This is the front half of the dark band that closes a mobile robot's foot, between 30 mm above the floor and the panels whose lower edges are at 50 mm; it carries only itself and the odd kick. Measured from the robot's centreline and its axle line, the outline is 238 mm to each side at the axle, where the rear half begins, 232 at 228 forward, and bows to a nose that must stay behind 317, where the bumper's face ends its stroke. It can be held at M4 threaded points under the chassis, at 72 to each side, 290 forward and 42 high, and at 204 to each side, 125 forward and 39 high, and must clear the chassis floor's front edge (302 forward, 89 to each side), the tyres (outer faces at 225), casters sweeping 58 mm round points 153 to each side and 221 forward, and a scanner head that comes down to 36 mm on the centreline, 277 forward; 1,000 a year.

A curved band with bosses, a thousand times a year, suits injection moulding. PC-ABS V0 stands kicks and is flame-retardant.

The wall is 3 mm and 19 mm high, from 30 to 49 mm, which leaves a 1 mm seam under the panels and lets the bumper pass over. The nose ends just under 316 mm, so an upright obstacle meets the bumper through its whole stroke.

The fixing points lie inboard of the wall, so 3 mm ledges run in to them along the bottom edge: one across the front, 218 mm wide, and an ear 30 mm long on each side. The front ledge's top is at 33 mm, below the scanner's head.

Tubular bosses rise from the ledges to the chassis, to 42 mm at the front and 39 mm at the sides. Four M4 screws go in from below and clamp through them, so the ledges aren't bent. Elsewhere the band is open above and below, which leaves the casters free to swivel.

The part in CadQuery (millimetres):

```python
"""Front skirt."""

import cadquery as cq

CLEAR = {3: 3.4, 4: 4.5, 5: 5.5, 6: 6.6, 8: 9, 12: 12.5}  # clearance holes, ISO 273 up to M8

SKIN, SEAM = 3, 1
CREASE_Y, CORNER_X, CORNER_R, END_SAG = 228, 187, 40, 40
NOSE_SET, NOSE_CORNER_X, NOSE_R, NOSE_SAG = 30, 195, 100, 43  # front skin and skirt lie so far behind the bumper
FLANK = [(30, 345, 232, 238, 232), (230, 349.5, 238, 247, 234), (364, 347.5, 236, 237, 226)]  # z, half length; half widths at rear crease, waist, front crease
SKIRT_Z, HEM_Z = FLANK[0][0], 50
NOTCH_X = 104
SHEET = 3
BAY_END = 302
FLOOR_Z = 42
STRAP_Y = 125

SKIRT_END_SCREWS = [(-72, 290), (72, 290)]
SKIRT_BRACKET_SCREWS = [(-204, STRAP_Y), (204, STRAP_Y)]


def block(xs, ys, zs):
    return cq.Workplane(origin=(xs[0], ys[0], zs[0])).box(
        xs[1] - xs[0], ys[1] - ys[0], zs[1] - zs[0], centered=False
    )


def cones(spots, z, top_d, bottom_d, depth):
    """Cones that hang from height z at each spot."""
    cone = cq.Solid.makeCone(top_d / 2, bottom_d / 2, depth, dir=cq.Vector(0, 0, -1))
    return (
        cq.Workplane(origin=(0, 0, z))
        .pushPoints(spots)
        .eachpoint(lambda at: cone.moved(at), useLocalCoordinates=True)
    )


def plan(z, length, rear, waist, front, inset):
    """The body's outline at one height: bowed ends and sides, and a facet at each corner."""
    nose = length - NOSE_SET
    section = (
        cq.Workplane()
        .moveTo(-CORNER_X, END_SAG - length)
        .threePointArc((0, -length), (CORNER_X, END_SAG - length))
        .lineTo(rear, -CREASE_Y)
        .threePointArc((waist, 0), (front, CREASE_Y))
        .lineTo(NOSE_CORNER_X, nose - NOSE_SAG)
        .threePointArc((0, nose), (-NOSE_CORNER_X, nose - NOSE_SAG))
        .lineTo(-front, CREASE_Y)
        .threePointArc((-waist, 0), (-rear, -CREASE_Y))
        .close()
        .val()
    )
    for way, radius in ((-1, CORNER_R), (1, NOSE_R)):
        corners = [v for v in section.Vertices() if way * v.Center().y > CREASE_Y + 1]
        section = section.fillet2D(radius, corners)
    if inset:
        section = section.offset2D(-inset, "intersection")[0]
    return section.moved(cq.Location((0, 0, z)))


def body(wall=0):
    """The outer body, or with a wall the room inside it."""
    return cq.Workplane(obj=cq.Solid.makeLoft([plan(*row, wall) for row in FLANK]))


# Half of the dark band round the foot
outside = body().intersect(block((-260, 260), (SEAM / 2, 360), (0, HEM_Z - SEAM)))

# The room inside it, less a ledge across its end and an ear at each side
ledge = (SKIRT_Z, SKIRT_Z + SKIN)
room = body(SKIN).cut(
    block((-NOTCH_X - 5, NOTCH_X + 5), (BAY_END - 22, 360), ledge).edges("|Z").fillet(6)
)
for xs in ((-250, -194), (194, 250)):
    room = room.cut(block(xs, (STRAP_Y - 15, STRAP_Y + 15), ledge).edges("|Z").fillet(6))

screws = ((SKIRT_END_SCREWS, FLOOR_Z), (SKIRT_BRACKET_SCREWS, FLOOR_Z - SHEET))
for row, z in screws:
    room = room.cut(cones(row, z, 9, 9.4, z - SKIRT_Z - 1))

result = outside.cut(room)
for row, z in screws:
    result = result.cut(cones(row, z, CLEAR[4] + 0.3, CLEAR[4], z - SKIRT_Z))

heads = (
    cq.Workplane(origin=(0, 0, SKIRT_Z))
    .pushPoints(SKIRT_END_SCREWS)
    .circle(8.2 / 2)
    .extrude(1)
)
result = result.cut(heads)
```
